- Job: the socket on top of a subsea brush tool. An ROV's torque tool enters it, turns a shaft inside and can carry the whole tool by it.
- Datum: the top face. Bore 154 mm, 140 to 146 mm deep.
- Two opposite reaction slots, 38 mm wide, reach 82.5 mm down. The torque tool's lugs get there through keyways 181 mm across; its latches open outward in the slots, from 17 mm down.
- The lower end stands in a round recess 175.3 mm across and 6 mm deep, and is welded there.
- The pilot needs a visible mark 55 degrees clockwise from one slot, seen from above.
- A sling must also be able to hold it from outside.
- Loads: 45 N m reaction, 38 kg hanging, and a tilting moment of 210 N m at the base.
- Seawater; 20 a year.

The torque tool fixes the inside, so the freedom lies in the wall and the rim. I turn the hub from 316 hollow bar, then mill the openings. A 175 mm neck fits the recess and leaves a 10.5 mm wall. The tilting moment is no trouble: 210 N m on a section modulus of about 210,000 mm³ is 1 MPa.

The slots are windows right through the wall, with 7 mm corners that a cutter can leave. Each takes 45 / 0.1645 = 274 N.

Above them a lip 190 mm across and 16 mm thick holds the latches. It stands 7.5 mm proud of the neck, a ledge for a sling. Outside the keyways it keeps 3.2 mm at the corners, so the latches' reach needs checking. A 14 mm notch through the lip is the pilot's mark. The mouth has a 2 mm chamfer to lead the torque tool in, and the hub is 141 mm tall.

The model, in OpenSCAD:

```openscad
// Hub. Origin on the face that sits on the floor; the slots lie along X.

$fn = 360;

EDGE = 0.5; // broken edge
LEAD = 1; // lead-in
HUB_D = 175;
HUB_H = 141; // also the receptacle's depth, which ISO 13628-8 gives as 140 to 146
LIP_D = 190;
LIP_H = 16;
NOTCH_W = 14; // the pilot's index mark
NOTCH_DEPTH = LIP_H + 0.5;
HUB_TURN = -35; // the hub's turn on the finished tool; here it only sets the notch
NOTCH_ANGLE = -90 - HUB_TURN; // from the first slot
BUCKET_D = 154; // ISO 13628-8 bore
BUCKET_LEAD = 2;
SLOT_W = 38; // ISO 13628-8 reaction slot
SLOT_DEPTH = 82.5; // ISO 13628-8, from the face
SLOT_START = LIP_H + 1;
SLOT_CORNER = 7;
LUG_SPAN = 181; // ISO 13628-8, across the keyways
LUG_WAY_DEPTH = SLOT_START + SLOT_CORNER + 1;
LUG_WAY_CORNER = 4;

eps = 0.01;

module rounded_rectangle(w, h, r) {
    offset(r = r)
        square([w - 2 * r, h - 2 * r], center = true);
}

module body() {
    rotate_extrude()
        polygon([
            [BUCKET_D / 2, 0],
            [HUB_D / 2 - LEAD, 0],
            [HUB_D / 2, LEAD],
            [HUB_D / 2, HUB_H - LIP_H],
            [LIP_D / 2 - EDGE, HUB_H - LIP_H],
            [LIP_D / 2, HUB_H - LIP_H + EDGE],
            [LIP_D / 2, HUB_H - EDGE],
            [LIP_D / 2 - EDGE, HUB_H],
            [BUCKET_D / 2 + BUCKET_LEAD, HUB_H],
            [BUCKET_D / 2, HUB_H - BUCKET_LEAD]
        ]);
}

module lug_ways() {
    translate([0, 0, HUB_H - LUG_WAY_DEPTH])
        linear_extrude(LUG_WAY_DEPTH + eps)
            rounded_rectangle(LUG_SPAN, SLOT_W, LUG_WAY_CORNER);
}

module slots() {
    translate([0, 0, HUB_H - (SLOT_START + SLOT_DEPTH) / 2])
        rotate([90, 0, 90])
            linear_extrude(LIP_D, center = true)
                rounded_rectangle(SLOT_W, SLOT_DEPTH - SLOT_START, SLOT_CORNER);
}

module notch() {
    rotate([0, 0, NOTCH_ANGLE])
        translate([0, -NOTCH_W / 2, HUB_H - NOTCH_DEPTH])
            cube([LIP_D / 2 + eps, NOTCH_W, NOTCH_DEPTH + eps]);
}

difference() {
    body();
    lug_ways();
    slots();
    notch();
}
```
